A small DC motor drives a gear train through this pinion, at up to 14,500 rpm and with 17.5 mN m when stalled. Heights count from the motor's mounting face.

- Motor shaft: 1.5 mm, with a straight knurl 1.56 mm over its crests.
- Mating wheel: hardened steel, 46 teeth, module 0.3, 20 degree pressure angle, profile shift -0.5, axis 8.25 mm away. Its teeth lie from 2.0 to 3.2 mm and may rise by 0.15 mm.
- Free room: 4.0 mm across, from 0.8 to 3.7 mm high.
- Greased, closed gearbox.
- 200,000 a year, at low cost.

The centre distance leaves 2 x 8.25 / 0.3 - 46 = 9 teeth. Nine teeth at 20 degrees are undercut unless shifted by at least (17 - 9) / 17 = 0.47. A shift of +0.5 cures that and matches the wheel's -0.5.

At stall the teeth carry 17.5 / 1.35 = 13 N. Over 1.2 mm of face that is 36 MPa before the form factor, so free-cutting brass is strong enough. It is turned and drilled from bar, then hobbed, with no heat treatment. Brass also lets the shaft's knurl cut its own grooves as the pinion is pressed on.

The root circle is 2.25 mm, which leaves a 0.375 mm rim over the 1.5 mm bore. A 0.2 mm chamfer at one end leads the knurl in. With 2.3 mm of length, set from 1.1 to 3.4 mm, the teeth cover the wheel even when it has risen.

The part in FreeCAD (millimetres):

```python
"""Motor pinion. Origin on its axis at the chamfered end, which faces the motor, 1.1 mm above the motor's mounting face."""

import math
import FreeCAD as App
import Part
from FreeCAD import Vector

MOTOR_PINION = dict(module=0.3, teeth=9, shift=0.5, tip_d=3.5, pressure_angle=20, backlash=0.03)
BORE_CHAMFER = 0.1
MOTOR_SHAFT_D = 1.5
MOTOR_PINION_L = 2.3


def polar(radius, angle):
    return Vector(radius * math.cos(math.radians(angle)), radius * math.sin(math.radians(angle)), 0)


def root_d(gear):
    return gear["module"] * (gear["teeth"] - 2.5 + 2 * gear["shift"])


def toothed(gear):
    """Involute teeth, the first centred on +X."""
    alpha, pitch_r = math.radians(gear["pressure_angle"]), gear["module"] * gear["teeth"] / 2
    base_r, root_r, tip_r = pitch_r * math.cos(alpha), root_d(gear) / 2, gear["tip_d"] / 2
    thickness = gear["module"] * (math.pi / 2 + 2 * gear["shift"] * math.tan(alpha)) - gear["backlash"]

    def half_angle(r):
        roll = math.acos(min(base_r / r, 1))
        return math.degrees(thickness / 2 / pitch_r + math.tan(alpha) - alpha - math.tan(roll) + roll)

    def spline(points):
        curve = Part.BSplineCurve()
        curve.interpolate(points)
        return curve.toShape()

    radii = [root_r + (tip_r - root_r) * k / 4 for k in range(5)]
    step = 360 / gear["teeth"]
    edges = []
    for middle in (k * step for k in range(gear["teeth"])):
        rise = [polar(r, middle - half_angle(r)) for r in radii]
        fall = [polar(r, middle + half_angle(r)) for r in reversed(radii)]
        edges += [
            spline(rise),
            Part.Arc(rise[-1], polar(tip_r, middle), fall[0]).toShape(),
            spline(fall),
            Part.Arc(fall[-1], polar(root_r, middle + step / 2), polar(root_r, middle + step - half_angle(root_r))).toShape(),
        ]
    return Part.Face(Part.Wire(edges))


part = toothed(MOTOR_PINION).extrude(Vector(0, 0, MOTOR_PINION_L))
part = part.cut(Part.makeCylinder(MOTOR_SHAFT_D / 2, MOTOR_PINION_L))
bore_edges = [e for e in part.Edges if e.isClosed() and abs(e.CenterOfMass.z) < 1e-4]
result = part.makeChamfer(2 * BORE_CHAMFER, bore_edges)
Part.show(result)
```
